- Drives the rear axle of a toy car from a motor pinion. It stands up through a slot in the deck.
- Axle: plain 2 mm steel, 16 mm above the floor, pushed through by hand.
- Datum: middle of the tooth width. A wooden lug's face lies 3.2 mm to the left and must back the gear while the axle goes in. The deck's slot is 2.8 wide, centred on the datum. The axle floats 0.5 in all.
- Pinion: 14 teeth, module 0.5, 20°, shifted by 0.3, tips 8.3 across, 5 wide. Centres range from 16.04 to 16.46.
- Reduction: about 3.6 to 1.
- Floor strips 2 mm high must pass beneath.
- Up to 2,240 rpm; 5.8 mN m at stall.
- Volume: 30,000 a year.

Floor clearance caps the size. Fifty teeth of module 0.5 measure 26.1 mm over their tips and clear the floor by 2.95 mm; sixty would leave 0.45.

The tips are raised to 1.1 modules, which keeps the teeth in contact when play opens the centres.

Tooth force at stall is 5.8 / 12.5 = 0.46 N, so a disc of 1.6 mm in acetal is ample. It also leaves 0.6 mm to each side of the slot, or 0.35 at the end of the float.

A 5 mm hub reaches to 0.25 mm from the lug. It bears there while the axle is pushed in, which also sets the disc in its slot.

The bore grips on a 1.2 mm land of 1.9 mm, behind a wider guide. I estimate 10 mN m of hold at the loosest fit; that needs a test. The gear is moulded, with a drafted hub.

The model, in FreeCAD:

```python
"""Gear. z = 0 is the disc's right face, 0.8 mm to the right of the datum; +z points left, to the lug."""

import math
import FreeCAD as App
import Part
from FreeCAD import Vector

PLY = 2                     # basswood plywood
WALL_Y = 21.5               # middle of the lug's thickness; this and GEAR_Y run left from the car's middle
MODULE, PRESSURE_ANGLE = 0.5, 20
GEAR_TEETH = 50
GEAR_ADDENDUM, DEDENDUM = 1.1, 1.5      # in modules, the deep teeth of DIN 58400; the pinion's tips stay at 1
THINNING = 0.07             # off each tooth's thickness
ROOT_ROUND = 0.4 * MODULE   # depth of the rounded bottom of a gap
GEAR_W, GEAR_HUB_D = 1.6, 5
GEAR_Y = 17.3               # middle of the teeth
BORE_D, GUIDE_D, LEAD_IN = 1.9, 2.02, 0.3
ACETAL_GRIP = 1.2
DRAFT = 1
ROOT_FILLET = 0.4           # inside corners of the mouldings
END_FLOAT = 0.5             # of the axle, in all
GEAR_FACE_Y = GEAR_Y - GEAR_W / 2
GEAR_L = WALL_Y - PLY / 2 - END_FLOAT / 2 - GEAR_FACE_Y


def lean(height):
    """What a drafted face of this height gives up."""
    return height * math.tan(math.radians(DRAFT))


def polar(radius, angle):
    return Vector(radius * math.cos(math.radians(angle)), radius * math.sin(math.radians(angle)), 0)


def spline(points):
    curve = Part.BSplineCurve()
    curve.interpolate(points)
    return curve.toShape()


def gear_face(teeth, addendum=1):
    """Involute teeth, the first of them on +x."""
    pitch_r = MODULE * teeth / 2
    base_r, tip_r, root_r = pitch_r * math.cos(math.radians(PRESSURE_ANGLE)), pitch_r + addendum * MODULE, pitch_r - DEDENDUM * MODULE
    thickness = MODULE * math.pi / 2 - THINNING
    round_r = root_r + ROOT_ROUND

    def involute(r):
        roll = math.acos(base_r / r)
        return math.degrees(math.tan(roll) - roll)

    def half(r):
        return math.degrees(thickness / 2 / pitch_r) + involute(pitch_r) - involute(r)

    radii, step = [round_r + (tip_r - round_r) * (k / 4) ** 1.5 for k in range(5)], 360 / teeth
    edges = []
    for middle in (k * step for k in range(teeth)):
        edges.append(spline([polar(r, middle - half(r)) for r in radii]))
        edges.append(Part.Arc(*[polar(tip_r, middle + k * half(tip_r)) for k in (-1, 0, 1)]).toShape())
        edges.append(spline([polar(r, middle + half(r)) for r in reversed(radii)]))
        edges.append(Part.Arc(polar(round_r, middle + half(round_r)),
                              polar(root_r, middle + step / 2),
                              polar(round_r, middle + step - half(round_r))).toShape())
    return Part.Face(Part.Wire(edges))


def guide_length(length, grip):
    """From a bore's mouth to the land that grips."""
    return length - grip - LEAD_IN


def press_bore(length, grip):
    """The room of a bore for a 2 mm shaft that enters at z = 0: lead-in, drafted guide, and the land that grips."""
    r, guide, land = BORE_D / 2, GUIDE_D / 2, guide_length(length, grip)
    mouth = guide + lean(land) / 2
    points = [(0, 0), (mouth + LEAD_IN, 0), (mouth, LEAD_IN), (guide, land - LEAD_IN), (r, land), (r, land + grip),
              (r + LEAD_IN, length), (0, length), (0, 0)]
    profile = Part.Face(Part.makePolygon([Vector(x, 0, z) for x, z in points]))
    return profile.revolve(Vector(0, 0, 0), Vector(0, 0, 1), 360)


teeth = gear_face(GEAR_TEETH, addendum=GEAR_ADDENDUM)
gear = teeth.extrude(Vector(0, 0, GEAR_W))
hub_l = GEAR_L - GEAR_W
hub = Part.makeCone(GEAR_HUB_D / 2, GEAR_HUB_D / 2 - lean(hub_l), hub_l, Vector(0, 0, GEAR_W))
gear = gear.fuse(hub)
hub_foot = [e for e in gear.Edges
            if isinstance(e.Curve, Part.Circle) and abs(e.Curve.Radius - GEAR_HUB_D / 2) < 1e-4]
gear = gear.makeFillet(ROOT_FILLET, hub_foot)
gear = gear.cut(press_bore(GEAR_L, ACETAL_GRIP))

result = gear
Part.show(result)
```
